Keep a drone's propeller off walls at one outer corner, when the 60 g craft flies into them at 1 m/s. With the rotor axis as z, the floor as zero and x pointing outwards from the craft, the blade tips run at radius 37.5 with their underside near z = 30; the guard fits on a hollow leg of drop-shaped section below a pod whose flat underside is at z = 14.6, the leg being 5.65 in radius and reaching 7.5 inwards to a tail of radius 2.35 at z = 15.1, and 5.45, 7.25 and 2.1 at z = 2. A 1.4 mm tapping screw with a 2.7 mm head comes up at x = -9.2 with its head seated at z = 13.1, a parent must be able to change the piece, and 200,000 are needed a year.

A hit brings up to 0.5 x 0.060 x 1² = 30 mJ, so the guard should bend and spring back. That points to PP, injection moulded in one piece.

It is a quarter ring on two spokes at right angles, all 4.0 mm wide. The ring's inner edge clears the blade tips by 4.2 mm in plan at its middle. The spokes start 4.4 mm deep at the collar, where bending is greatest, and thin towards the ring. They climb outwards but still pass 9 mm under the tips.

The collar follows the leg's drop shape with 0.1 mm of play, so the guard can't turn and one screw is enough. A pocket sinks the screw's head and leaves 1.5 mm of plastic under it.

The width comes from the hit. By estimate, with ring and spokes 3.1 mm wide the ring's middle would take 24 mJ before it meets a blade, 6 mJ short of the 30 mJ, and a corner 75. Stiffness rises at least in step with width, so at 4.0 mm the middle takes 24 x 4.0 / 3.1 = 31 mJ or more, and a corner 75 x 4.0 / 3.1 = 97. The ring has its extra 0.9 mm on the outside, so that it keeps its 4.2 mm from the tips; this makes the craft 1.8 mm longer and wider. Four guards of this width weigh about 1.5 g more than at 3.1 mm, which brings the hit to 30.8 mJ. That is close, and it needs testing.

The model, in build123d:

```python
"""Guard."""

import functools
import math
from build123d import *

HEIGHT = 35
WALL = 1.0
DRAFT = 1.0
PLAY = 0.2  # between mouldings that slide or nest
POD_BOTTOM = 14.6
FOOT_H = 2
LEG = [(POD_BOTTOM + WALL / 2, 5.65, 7.5, 2.35), (FOOT_H, 5.45, 7.25, 2.1)]
GUARD_R, GUARD_BAND, GUARD_CORNERS = 51.7, 4.0, (4.2, 2.3)
GUARD_CENTRE = -6.0  # the quarter's corner lies inboard of the rotor axis
GUARD_EDGE_R, SPOKE_DEPTH = 0.5, 4.4
COLLAR = (7.2, 12.4, 5.8)  # radius, reach of the tail, radius of the tail
COLLAR_T, COLLAR_EDGE_R = 4.7, 0.3
COLLAR_SEAT, COLLAR_POCKET = 1.5, (-8.7, 2.4)  # under the screw's head; x and radius of its pocket
COLLAR_Z = POD_BOTTOM - COLLAR_T / 2
SPOKE_TOP = COLLAR_Z + SPOKE_DEPTH / 2
DISH = [(1, SPOKE_TOP, SPOKE_DEPTH), (7, SPOKE_TOP, SPOKE_DEPTH), (13, SPOKE_TOP + 0.1, SPOKE_DEPTH), (22, 15.4, 4.2), (31, 17.2, 3.9), (38, 19.4, 3.5),
        (43, 21.8, 3.1), (47.5, 24.5, 2.5), (52, 26.5, 2.1)]
CLEAR_D = 1.6
BOSS_D = 3.2
POD_SCREW_X = -9.2


def slope(degrees):
    return math.tan(math.radians(degrees))


def drop(z, radius, reach, tail):
    """A drop-shaped face at height z: round about the z axis, drawn out to a rounded tail at x = -reach."""
    centre = tail - reach
    sine = (radius - tail) / -centre
    cosine = math.sqrt(1 - sine * sine)
    head = [(-radius * sine, side * radius * cosine, z) for side in (-1, 1)]
    tip = [(centre - tail * sine, side * tail * cosine, z) for side in (1, -1)]
    return Face(Wire([Edge.make_three_point_arc(head[0], (radius, 0, z), head[1]), Edge.make_line(head[1], tip[0]),
                      Edge.make_three_point_arc(tip[0], (-reach, 0, z), tip[1]), Edge.make_line(tip[1], head[0])]))


def boss(x, y, z_from, z_to, diameter=BOSS_D):
    """A boss from its free end to its root."""
    length = abs(z_to - z_from)
    return Solid.make_cone(diameter / 2, diameter / 2 + length * slope(DRAFT), length, Plane((x, y, z_from), z_dir=(0, 0, z_to - z_from)))


def dish_section(share):
    """The guard's dish in a radial plane, from its top (0) to its underside (1)."""
    return Edge.make_spline([(GUARD_CENTRE + r, 0, top - share * depth) for r, top, depth in DISH], [(1, 0, 0), (1, 0, 0.35)])


def collar_bore():
    """The leg's taper with play, through the guard's collar."""
    (high, *wide), (low, *narrow) = LEG
    section = lambda z: drop(z, *(b + (a - b) * (z - low) / (high - low) + PLAY / 2 for a, b in zip(wide, narrow)))
    return Solid.make_loft([section(z).outer_wire() for z in (POD_BOTTOM - COLLAR_T - 1, POD_BOTTOM + 1)], ruled=True)


def collar_pocket():
    """The pocket for the pod screw's head."""
    return boss(COLLAR_POCKET[0], 0, POD_BOTTOM - COLLAR_SEAT, POD_BOTTOM - COLLAR_T, 2 * COLLAR_POCKET[1])


def quarter_circle(inset, corner):
    with BuildSketch() as quarter:
        with Locations((GUARD_CENTRE, 0)):
            Circle(GUARD_R - inset)
        with Locations((GUARD_CENTRE + (inset + GUARD_R) * math.sqrt(2), 0)):
            Rectangle(2 * GUARD_R, 2 * GUARD_R, rotation=45, mode=Mode.INTERSECT)
        fillet(quarter.vertices().sort_by(Axis.X)[:3], corner)
    return quarter.sketch


@functools.cache
def make_guard():
    top, under = dish_section(0), dish_section(1)
    dish = Face(Wire([top, under, Edge.make_line(top @ 0, under @ 0), Edge.make_line(top @ 1, under @ 1)]))
    axis = Axis((GUARD_CENTRE, 0, 0), (0, 0, 1))
    plan = quarter_circle(0, GUARD_CORNERS[0]) - quarter_circle(GUARD_BAND, GUARD_CORNERS[1])
    with BuildPart() as collar:
        extrude(drop(POD_BOTTOM, *COLLAR), amount=COLLAR_T, dir=(0, 0, -1))
        fillet(collar.edges().filter_by(Plane.XY), COLLAR_EDGE_R)
    with BuildPart() as guard:
        revolve(dish.rotate(axis, -60), axis, 120)
        extrude(plan, amount=HEIGHT, dir=(0, 0, 1), mode=Mode.INTERSECT)
        fillet([edge for face in guard.faces().filter_by(GeomType.REVOLUTION) for edge in face.edges()], GUARD_EDGE_R)
        add(collar.part)
        # the collar is keyed on the leg's drop shape, and held by the pod's screw
        add(collar_bore(), mode=Mode.SUBTRACT)
        add(collar_pocket(), mode=Mode.SUBTRACT)
        with Locations((POD_SCREW_X, 0, POD_BOTTOM)):
            Hole(CLEAR_D / 2)
    return guard.part


result = make_guard()
```
